Tools bolt to the last moving piece of a welding robot, whose face follows ISO 9409-1-80-6-M8: 100 mm outside, six M8 on an 80 mm circle, an 8 mm dowel hole and a 50 mm H7 bore. Measured back from that face on the same axis, a bearing's inner ring (55 × 85 × 18, with six M5 clearance holes on a 66 mm circle) begins at 17 mm, a ring gear with M5 threads on that circle lies behind it with a 0.5 mm shim between them, and the lip of a 55 mm oil seal runs at 67 mm. A conduit of 42.5 mm passes through and hangs in a 50 mm cuff that fills 7 to 21 mm; the drive peaks at 90 N m and turns at 550°/s, and 2,000 flanges are needed yearly.

One piece must be tool face, bearing spigot and seal track. I turn it from hollow C45 bar, then drill, tap and ream the face.

The disc is 16 mm thick and takes the M8 threads blind, so nothing leaks through them. A land of 80 mm, 1 mm high, touches only the bearing's inner ring. Behind it a 54.96 mm tube runs back to 73 mm. It centres bearing and gear and ends 2 mm beyond the seal. The seal's track is hardened and ground, and a 25° ramp leads it through the lip without cutting it.

The bore is 50 mm down to 21 mm and then 46 mm: the step stops the cuff, the conduit still passes, and behind the step the tube keeps 4.5 mm of wall. Six M5 screws, sunk 9 mm below the face, pull flange, bearing ring and gear together. A notch in the face marks zero.

CAD program (build123d, mm):

```python
"""Flange."""

from math import acos, ceil, cos, degrees, pi, radians, sin, tan
from typing import NamedTuple
from build123d import *

FLANGE_OUT = 100
X, Y, Z = Vector(1, 0, 0), Vector(0, 1, 0), Vector(0, 0, 1)
PLAY = 0.04
LEAD_IN = 0.5
SEAL_RAMP = 25  # degrees, where a shaft enters a lip seal
SHIM = 0.5  # nominal; picked at assembly in steps of 0.02
PITCH = {3: 0.5, 4: 0.7, 5: 0.8, 6: 1, 8: 1.25, 10: 1.5, 12: 1.75, 16: 2, 20: 1.5}
TAP_DRILL = {3: 2.5, 4: 3.3, 5: 4.2, 6: 5, 8: 6.8, 10: 8.5, 12: 10.2, 20: 18.5}
CLEARANCE = {3: 3.4, 4: 4.5, 5: 5.5, 6: 6.6, 8: 9, 10: 11, 12: 13.5, 16: 18}
COUNTERBORE = {3: 6.5, 4: 8, 5: 10, 6: 11, 8: 15, 10: 18, 12: 20}
HARD_WASHERS = {5: (10, 1), 6: (14, 2), 8: (18, 2), 10: (21.5, 2)}  # outside, thickness; captive, where the screws of a main joint bear on aluminium
NOTCH = 3.175  # a gauge blade lies in the two notches of a joint when it stands at zero


class Cut(NamedTuple):
    """Like machined features: drill, tap, ream, spot (flat-bottomed), pocket, seat (a fit), bore (a fit without chamfer), groove, slot or face.

    d of a slot is (width, height), and that of a face may be.
    """
    kind: str
    spots: list
    out: Vector
    d: float
    depth: float

    def at(self, place):
        return self._replace(spots=[point(place, p) for p in self.spots], out=direction(place, self.out))


class Bolts(NamedTuple):
    """A set of cap screws. spots lie in the joint's face; grip is what they clamp; sunk is the depth of the counterbore."""
    spots: list
    out: Vector
    d: int
    length: int
    grip: float
    sunk: float = 0
    washers: bool = False

    def at(self, place):
        return self._replace(spots=[point(place, p) for p in self.spots], out=direction(place, self.out))

    def heads(self, above=0):
        return [p + self.out * (self.grip + above) for p in self.spots]

    def through(self):
        room = HARD_WASHERS[self.d][0] + 0.5 if self.washers else COUNTERBORE[self.d]
        counterbores = [Cut("spot", self.heads(self.sunk), self.out, room, self.sunk)] if self.sunk else []
        return counterbores + [Cut("drill", self.heads(), self.out, CLEARANCE[self.d], self.grip + 0.5)]

    def nutted(self, wall):
        """The same screws where they come out of a wall behind the joint, and take nuts."""
        return self._replace(spots=[p - self.out * wall for p in self.spots], grip=wall)

    def tapped(self, wall=0):
        """wall: the thread runs right through a wall so thick."""
        return [Cut("tap", self.spots, self.out, self.d, ceil(max(self.length - self.grip, wall) + 2 * PITCH[self.d]))]


def point(place, p):
    return (place * Pos(Vector(p))).position


def direction(place, way):
    return Vector([round(v, 9) for v in point(place, way) - place.position])


def across(axis, at):
    """The sketch plane across an axis. Its coordinates are (Y, Z) across X, (X, Z) across Y and (X, Y) across Z."""
    return Plane.YZ.offset(at) if axis.X else Plane.XZ.offset(-at) if axis.Y else Plane.XY.offset(at)


def spots(axis, at, pairs):
    return [across(axis, at).from_local_coords(p) for p in pairs]


def polar(r, angles, centre=(0, 0)):
    return [(centre[0] + r * cos(radians(a)), centre[1] + r * sin(radians(a))) for a in angles]


def every(count, start=0):
    return [start + 360 * k / count for k in range(count)]


def oblong(u0, u1, v0, v1):
    return [(u0, v0), (u1, v0), (u1, v1), (u0, v1)]


def seat(origin, out, x=None):
    """The place of a piece whose own Z points along out."""
    return Plane(origin=Vector(origin), x_dir=x or (Y if abs(out.X) > 0.9 else X), z_dir=out).location


def sunk(kind, out, mouth, floor, d, *centres):
    """Round features between two coordinates."""
    return Cut(kind, spots(out, mouth, centres or [(0, 0)]), out, d, abs(mouth - floor))


def outline(axis, at, corners, r=0):
    """A sketch of straight sides; real corners are rounded by r, and the slight ridges of a parting line are not."""
    with BuildSketch() as flat:
        Polygon(*corners, align=None)
        if r:
            ways = [(Vector(b) - Vector(a)).normalized() for a, b in zip(corners[-1:] + corners, corners + corners[:1])]
            sharp = [Vector(c) for c, a, b in zip(corners, ways, ways[1:]) if a.get_angle(b) > 12]
            fillet([v for v in flat.vertices() if any((Vector(v) - c).length < 0.01 for c in sharp)], r)
    face = flat.sketch.face()
    return across(axis, at) * (face if face.normal_at().Z > 0 else -face)


def prism(axis, start, end, corners, r=0, mode=Mode.ADD):
    extrude(outline(axis, start, corners, r), amount=end - start, dir=axis, mode=mode)


def spun(half, place=Location(), mode=Mode.ADD):
    """A body of revolution from the corners (radius, height) of its half section."""
    revolve(place * outline(Y, 0, half), Axis(place.position, direction(place, Z)), mode=mode)


def cutter(cut):
    """What one tool takes away, below its own z = 0."""
    with BuildPart() as tool:
        if cut.kind == "slot":
            with BuildSketch():
                SlotOverall(max(cut.d), min(cut.d), rotation=90 * (cut.d[1] > cut.d[0]))
            extrude(amount=-cut.depth)
        elif isinstance(cut.d, tuple):
            Box(*cut.d, cut.depth, align=(Align.CENTER, Align.CENTER, Align.MAX))
        else:
            r, z = cut.d / 2, -cut.depth
            wall = [(r + LEAD_IN, 0), (r, -LEAD_IN), (r, z)] if cut.kind == "seat" else [(r, 0), (r, z)]
            if cut.kind in ("tap", "ream"):
                r, deeper = (TAP_DRILL[cut.d] / 2, 2 * PITCH[cut.d]) if cut.kind == "tap" else (r - 0.1, 1)
                wall += [(r, z), (r, z - deeper)]
                z -= deeper
            spun([(0, 0), *wall, (0, z - r * tan(radians(20)) * (cut.kind in ("drill", "tap", "ream")))])
    return tool.part


def machine(cuts):
    tools = [cutter(cut).solid() for cut in cuts]
    add([seat(p, cut.out) * tool for cut, tool in zip(cuts, tools) for p in cut.spots], mode=Mode.SUBTRACT)


def contour(steps, inside=False):
    """Corners (radius, z) of a turned face from steps [z0, (d, z1), (d, z2) ...], with a chamfer on every outer corner. A seal's track (d, z, nose) starts with a ramp from that diameter."""
    corners, side, z0 = [], -1 if inside else 1, steps[0]
    for k, (d, z1, *nose) in enumerate(steps[1:], 1):
        for z, way, beside in ((z0, 1, steps[k - 1][0] if k > 1 else None), (z1, -1, steps[k + 1][0] if k + 1 < len(steps) else None)):
            free = (beside is None or side * (d - beside) > 2 * LEAD_IN) and d >= 8
            if nose and way > 0:
                corners += [(nose[0] / 2, z), (d / 2, z + round((d - nose[0]) / 2 / tan(radians(SEAL_RAMP))))]
            else:
                corners += [(d / 2 - side * LEAD_IN, z), (d / 2, z + way * LEAD_IN)][::way] if free else [(d / 2, z)]
        z0 = z1
    return corners


def turned(outside, inside=None):
    spun(contour(outside) + (contour(inside, True)[::-1] if inside else [(0, outside[-1][1]), (0, outside[0])]))


def involute(pitch, thickness, radii):
    """Radius and half the tooth's angle along a flank of 20 degrees, from its thickness on the pitch circle."""
    leans = [acos(min(pitch * cos(radians(20)) / r, 1)) for r in radii]
    return [(r, degrees(thickness / (2 * pitch) + tan(radians(20)) - radians(20) - tan(lean) + lean)) for r, lean in zip(radii, leans)]


def gear_outline(teeth):
    """The first tooth lies on +X."""
    pitch, tip, step = teeth.module * teeth.count / 2, teeth.tip / 2 + 0.05, 360 / teeth.count
    root = pitch - 1.25 * teeth.module
    low = max(pitch * cos(radians(20)), root + 0.2)
    flank = involute(pitch, pi * teeth.module / 2 - teeth.thinning, (root, low, (low + pitch) / 2, pitch, (pitch + tip) / 2, tip))
    with BuildLine() as tooth:
        near, far = ([polar(r, [side * angle])[0] for r, angle in flank] for side in (-1, 1))
        for corners in (near, far):
            Line(*corners[:2])
            ThreePointArc(*corners[1:4])
            ThreePointArc(*corners[3:])
        Line(near[-1], far[-1])
        Line(far[0], polar(root, [step - flank[0][1]])[0])
    return Wire([edge.rotate(Axis.Z, angle) for angle in every(teeth.count) for edge in tooth.edges()])


def toothed(teeth):
    gaps = Pos(0, 0, teeth.start) * Face(Wire.make_circle(teeth.tip / 2 + 1), [gear_outline(teeth)])
    extrude(gaps, amount=teeth.end - teeth.start, dir=Z, clean=False, mode=Mode.SUBTRACT)


KEYS = {11: (4, 1.5), 12: (4, 1.5), 17: (5, 2), 19: (6, 2.5), 24: (8, 3)}  # DIN 6885 by shaft: width, height above the shaft


def keyway(shaft, start, end):
    width, above = KEYS[shaft]
    prism(Z, start, end, oblong(0, shaft / 2 + above + 0.3, -width / 2, width / 2), mode=Mode.SUBTRACT)


ROLLER_CIRCLE = polar(33, every(6, 15))
J6_BEARING_X = 65
FLANGE_TRACK, CUFF_SEAT = 55 - PLAY, -21
FLANGE = [-73, (FLANGE_TRACK, -17, 51.3), (80, -16), (100, 0)], [-73, (46, CUFF_SEAT), (50, 0)]
FLANGE_BOLTS = Bolts(spots(Z, J6_BEARING_X - SHIM - FLANGE_OUT, ROLLER_CIRCLE), Z, 5, 35, 26.5, 9)
TOOL_BOLTS, TOOL_DOWEL = Bolts(spots(Z, 0, polar(40, every(6))), Z, 8, 16, 8, 9), polar(40, [90])[0]
FLANGE_CUTS = [FLANGE_BOLTS.through()[0], Cut("drill", FLANGE_BOLTS.heads(), Z, CLEARANCE[5], 9), Cut("tap", TOOL_BOLTS.spots, Z, 8, 10), sunk("ream", Z, 0, -9, 8, TOOL_DOWEL),
               sunk("slot", Z, 0, -6, (NOTCH, 8), (0, 52))]
shape = FLANGE
cuts = FLANGE_CUTS
teeth = ()
keyed = None

with BuildPart() as piece:
    turned(*shape)
    for toothing in teeth:
        toothed(toothing)
    if keyed:
        keyway(*keyed)
    if cuts:
        machine(cuts)

result = piece.part
```
